- Axle for a chain sheave in a stacker's mast; the same pin also carries a lightly loaded cable pulley.
- Bearing on it: 25 mm bore, 25.4 mm wide, inner ring standing.
- Supports: two 10 mm cheeks with reamed 25 mm holes, nominally 40 mm apart, up to 42 after welding.
- Each cheek has an M5 thread from its rear edge, at mid-thickness, running into the hole. The screws have a dog point of Ø3.5 × 2.5 mm.
- Fitted from one side by hand; it must not turn or creep out.
- Worst load: 21 kN across the middle, from the chain.
- 900 a year, indoors.

The bearing fixes the shank, which I turn to 24.96 mm so that it slides through bearing and cheeks. Between cheek centres up to 52 mm apart, 21 kN spread over the bearing bends it with 10.5 kN × 19.7 mm = 206 N m, or 135 MPa. 42CrMo4 bar, bought quenched and tempered, carries that with a wide margin and needs no heat treatment after turning.

A head of Ø32 × 3 mm stops against the outside of the first cheek and sets the pin's place. The shank is 63 mm long, so it still fills both cheeks when the gap comes out at 42 mm.

A groove 4.15 mm wide and 21 mm across its floor lies in the middle of the first cheek, where the dog point stands in it. There it sees hardly any bending. The screw in the other cheek clamps the plain shank. Zinc plating keeps rust off.

The part in CadQuery (millimetres):

```python
"""Sheave pin."""

import cadquery as cq

SIDES = (1, -1)
LEAD_IN = 0.5
SHEAVE_BEARING = (25, 62, 25.4)
YOKE_T = 10
PIN_L = 63
PIN_GROOVE = (21, 4.15)

PIN_R, (GROOVE_FROM, GROOVE_TO) = SHEAVE_BEARING[0] / 2 - 0.02, ((YOKE_T - s * PIN_GROOVE[1]) / 2 for s in SIDES)  # the groove lies in the cheek on which the head bears
SHEAVE_PIN_PROFILE = [(0, -3), (15.5, -3), (16, -2.5), (16, 0), (PIN_R, 0), (PIN_R, GROOVE_FROM), (PIN_GROOVE[0] / 2, GROOVE_FROM), (PIN_GROOVE[0] / 2, GROOVE_TO), (PIN_R, GROOVE_TO),
                      (PIN_R, PIN_L - LEAD_IN), (PIN_R - LEAD_IN, PIN_L), (0, PIN_L)]

result = cq.Workplane("XZ").polyline(SHEAVE_PIN_PROFILE).close().revolve(360, (0, 0), (0, 1))
```
